To change the cell of a pocket quadcopter, the user lifts a black lid with a fingernail, and it must swing past upright. Take the lid's seat as z 0 and the body's axis as centre, with the front toward -y: the seat is 42.1 mm across, a 0.8 mm hinge pin lies at y 19.5, z 1.2 in two lugs between 1.85 and 5 mm either side of the middle. The lugs' rear corners, 2.75 mm behind the pin and 1.15 mm above it, rounded to 0.4 mm, stop the open lid, and between the lugs the seat has an opening for the knuckle, 3.6 mm wide from y 17.3 to 20.7. A catching edge at y -16.35, z -6.4 is reached through 4.4 mm wide openings at x ±6.4. The 25 x 30 mm cell tops out at z 1.55 with a 3.4 mm high connector lying on it; two foam pads, 8 x 4.5 x 3 mm, press on it at y ±8.5, squeezed by a quarter. In a fall the cell strikes the lid with 3.9 N. Production is 200,000 a year.

A dome clears the connector on the cell and stays stiff when thin, so the lid is an ABS moulding 0.95 mm thick that rises 7.7 mm.

Two hooks reach down to the catching edge and overlap it by 0.65 mm. Bent by that much over 7.2 mm, a 1.15 mm root strains by 1.5 x 1.15 x 0.65 / 7.2² = 2.2%; their life over many openings is to be tested. Their holding faces lean 50° from level, so a lift at one of the two nail slits slides them free, at an estimated 5 N or more. They should hold about the same against the cell; both are to be tested.

The knuckle is 3.4 mm wide and runs freely on the pin with a 1 mm bore. The dome is thicker toward the hinge, where the open lid pushes on its stop at 105°. Low rims set the height of the pads. Slides form the barbs and the bore.

CAD program (FreeCAD, mm):

```python
"""Lid. The program counts z from the ground that the quadcopter stands on: the lid's seat is at z 21.3."""

import math
import FreeCAD as App
import Part
from FreeCAD import Vector

HINGE_Y, HINGE_Z, LID_OPEN = 19.5, 22.5, 105
WALL = 1.1
LID_WALL = 0.95
TRAY_WALL = 0.95
DRAFT = 1
BARB_H = 1.1
SEAT_Z = 21.3  # the lid's seat
TRAY_L = 30.8
TRAY_Z = 14.9
LUG_IN = 1.85
LUG_OUT = 5
LUG_BACK = 2.75
LUG_TOP = 1.15
LUG_CORNER = 0.4
RIB_T = 0.95
LID_R, LID_TOP, LID_CROWN_R, LID_SHOULDER_R, LID_BLEND_ANGLE = 20.9, 29, 46, 12, 19  # two tangent arcs
KNUCKLE_R = 1.4
KNUCKLE_BORE_D = 1
HINGE_GAP = 0.15
HINGE_WALL, HINGE_DOME = 1.6, 1.35  # take the push of the open lid on its stop
PAD_PLACES, PAD_SQUEEZE = [(0, 8.5), (0, -8.5)], 0.25  # two pads hold the cell down with 0.7 N, and let it swell by a tenth
NAIL_ANGLES, NAIL_W, NAIL_H = (200, 340), 5, 1  # slits under the rim to lift it by
HOOK_X, HOOK_W, HOOK_T, HOOK_TIP_T, HOOK_GAP, HOOK_BARB, HOOK_RAMP = 6.4, 4, 1.15, 0.85, 0.15, 0.65, 0.95
CELL_SIZE = (25, 30, 7)
CELL_PAD = (8, 4.5, 3)
CELL_Z = TRAY_Z + TRAY_WALL
CELL_TOP = CELL_Z + CELL_SIZE[2]
PAD_Z = CELL_TOP + (1 - PAD_SQUEEZE) * CELL_PAD[2]
HOOK_Y = -(TRAY_L / 2 + TRAY_WALL) - HOOK_GAP  # the hooks' rear face
HOOK_TIP_Y = HOOK_Y + HOOK_GAP + HOOK_BARB
HOOK_BARB_Z = TRAY_Z + HOOK_RAMP * HOOK_GAP / (HOOK_GAP + HOOK_BARB) - HOOK_RAMP  # the ramp above it bears on the tray's edge
LEAN_BACK = math.radians(LID_OPEN - 90)  # there the notch's face lands on the lugs' rear corners
NOTCH_Y = HINGE_Y - (LUG_BACK - LUG_CORNER) * math.sin(LEAN_BACK) - (LUG_TOP - LUG_CORNER) * math.cos(LEAN_BACK) - LUG_CORNER


def polar(radius, angle):
    return radius * math.cos(math.radians(angle)), radius * math.sin(math.radians(angle))


def nail_slits():
    slit = Part.makeBox(3 * WALL, NAIL_W, NAIL_H, Vector(LID_R - 2.5 * WALL, -NAIL_W / 2, SEAT_Z))
    return [slit.rotated(Vector(0, 0, 0), Vector(0, 0, 1), angle) for angle in NAIL_ANGLES]


def dome(inset=0.0):
    """The lid's outer body, or the room under it."""
    crown, shoulder, rim = LID_CROWN_R - inset, LID_SHOULDER_R - inset, LID_R - inset

    def around(centre, radius, angle):
        x, z = polar(radius, angle)
        return centre + Vector(x, 0, z)

    blend = 90 - LID_BLEND_ANGLE
    middle = Vector(0, 0, LID_TOP - LID_CROWN_R)
    centre = around(middle, LID_CROWN_R - LID_SHOULDER_R, blend)
    edge = math.degrees(math.acos((rim - centre.x) / shoulder))
    low = around(centre, shoulder, edge)
    joint = around(middle, crown, blend)
    apex = Vector(0, 0, LID_TOP - inset)
    side = Part.Arc(low, around(centre, shoulder, (edge + blend) / 2), joint).toShape()
    top = Part.Arc(joint, around(middle, crown, (blend + 90) / 2), apex).toShape()
    rest = Part.makePolygon([apex, Vector(0, 0, SEAT_Z), Vector(rim, 0, SEAT_Z), low])
    profile = Part.Face(Part.Wire([side, top] + rest.Edges))
    return profile.revolve(Vector(0, 0, 0), Vector(0, 0, 1), 360)


def slot(length, width, y, z):
    x, r = (length - width) / 2, width / 2
    a, b = Vector(-x, y - r, z), Vector(x, y - r, z)
    c, d = Vector(x, y + r, z), Vector(-x, y + r, z)
    return Part.Wire([
        Part.LineSegment(a, b).toShape(),
        Part.Arc(b, Vector(x + r, y, z), c).toShape(),
        Part.LineSegment(c, d).toShape(),
        Part.Arc(d, Vector(-x - r, y, z), a).toShape(),
    ])


def pad_rim(y):
    grow = 2 * (LID_TOP - PAD_Z) * math.tan(math.radians(DRAFT))
    length, width = CELL_PAD[0] - 0.4, CELL_PAD[1] - 0.4
    outer = Part.makeLoft([slot(length, width, y, PAD_Z), slot(length + grow, width + grow, y, LID_TOP)], True, True)
    length, width = CELL_PAD[0] - 2 * RIB_T - 0.2, CELL_PAD[1] - 2 * RIB_T - 0.2
    inner = Part.makeLoft([slot(length, width, y, PAD_Z), slot(length - grow, width - grow, y, LID_TOP)], True, True)
    return outer.cut(inner)


def drafted_block(x, width, y_min, y_max, end_z, draft):
    """A block from the seat's level to end_z, where it is wider by the draft."""
    sections = []
    for z in (SEAT_Z, end_z):
        grow = abs(z - SEAT_Z) * math.tan(math.radians(draft))
        x_min, x_max = x - width / 2 - grow, x + width / 2 + grow
        sections.append(Part.makePolygon([
            Vector(x_min, y_min - grow, z), Vector(x_max, y_min - grow, z),
            Vector(x_max, y_max + grow, z), Vector(x_min, y_max + grow, z),
            Vector(x_min, y_min - grow, z),
        ]))
    return Part.makeLoft(sections, True, True)


foot = HOOK_BARB_Z - 0.2 - BARB_H

# thickens the dome toward the hinge
doubler = Part.makeCylinder(LID_R / 2 - 1, LID_TOP - SEAT_Z, Vector(0, LID_R, SEAT_Z))
doubler = doubler.cut(dome(HINGE_DOME))

# rims for the pads, wall at the hinge, and roots of the hooks with their ribs
parts = [pad_rim(y) for x, y in PAD_PLACES]
parts.append(drafted_block(0, 2 * (LUG_OUT + HINGE_GAP + WALL), NOTCH_Y - HINGE_WALL, LID_R, LID_TOP, DRAFT))
for x in (HOOK_X, -HOOK_X):
    parts.append(drafted_block(x, HOOK_W + 0.2, HOOK_Y - HOOK_T, HOOK_TIP_Y, LID_TOP, DRAFT))
    parts.append(drafted_block(x, RIB_T, -LID_R, HOOK_Y, LID_TOP, DRAFT))
inside = doubler.multiFuse(parts).removeSplitter()
inside = inside.common(dome(LID_WALL / 2))

# catches under the tray; an estimated 5 N or more at a nail slit lifts the pair over their ramps
outline = [(HOOK_Y, SEAT_Z), (HOOK_Y - HOOK_T, SEAT_Z), (HOOK_Y - HOOK_TIP_T, HOOK_BARB_Z - 0.2), (HOOK_Y - 0.6, foot), (HOOK_Y - 0.1, foot),
           (HOOK_TIP_Y, HOOK_BARB_Z - 0.2), (HOOK_TIP_Y, HOOK_BARB_Z), (HOOK_Y, HOOK_BARB_Z + HOOK_RAMP)]
hook = Part.Face(Part.makePolygon([Vector(-HOOK_W, y, z) for y, z in outline + outline[:1]]))
hook = hook.extrude(Vector(2 * HOOK_W, 0, 0))
hook = hook.common(drafted_block(0, HOOK_W, -LID_R, LID_R, foot, -0.7))

lid = dome().cut(dome(LID_WALL))
lid = lid.fuse(inside).removeSplitter()
lid = lid.multiFuse([hook.translated(Vector(x, 0, 0)) for x in (HOOK_X, -HOOK_X)]).removeSplitter()
for slit in nail_slits():
    lid = lid.cut(slit)

# Notch for the lugs, a flat that lets the rim swing clear of its seat, and the knuckle
for y, width in ((NOTCH_Y, 2 * (LUG_OUT + HINGE_GAP)), (HINGE_Y + 0.2, 2 * LID_R)):
    lid = lid.cut(Part.makeBox(width, LID_R, LID_TOP - SEAT_Z, Vector(-width / 2, y, SEAT_Z)))

reach, rise = HINGE_Y - NOTCH_Y + 0.3, 2.4
half_width = LUG_IN - HINGE_GAP


def knuckle_point(y, z):
    return Vector(-half_width, HINGE_Y + y, HINGE_Z + z)


# The knuckle's upper flank aims at the circle's point at 60 degrees, and meets the circle first at this angle
corner_y, corner_z = polar(KNUCKLE_R, 60)
flank_angle = 2 * math.degrees(math.atan2(rise - corner_z, -reach - corner_y)) - 180 - 60
bottom = knuckle_point(0, -KNUCKLE_R)
flank_end = knuckle_point(*polar(KNUCKLE_R, flank_angle))
nose = Part.Arc(bottom, knuckle_point(KNUCKLE_R, 0), flank_end).toShape()
arm = Part.makePolygon([flank_end, knuckle_point(-reach, rise), knuckle_point(-reach, -KNUCKLE_R), bottom])
knuckle = Part.Face(Part.Wire([nose] + arm.Edges)).extrude(Vector(2 * half_width, 0, 0))
lid = lid.fuse(knuckle).removeSplitter()

# runs out through the rim, so that the pin can be driven in and out
lid = lid.cut(Part.makeCylinder(KNUCKLE_BORE_D / 2, 2 * LID_R, Vector(-LID_R, HINGE_Y, HINGE_Z), Vector(1, 0, 0)))

result = lid.removeSplitter()
Part.show(result)
```
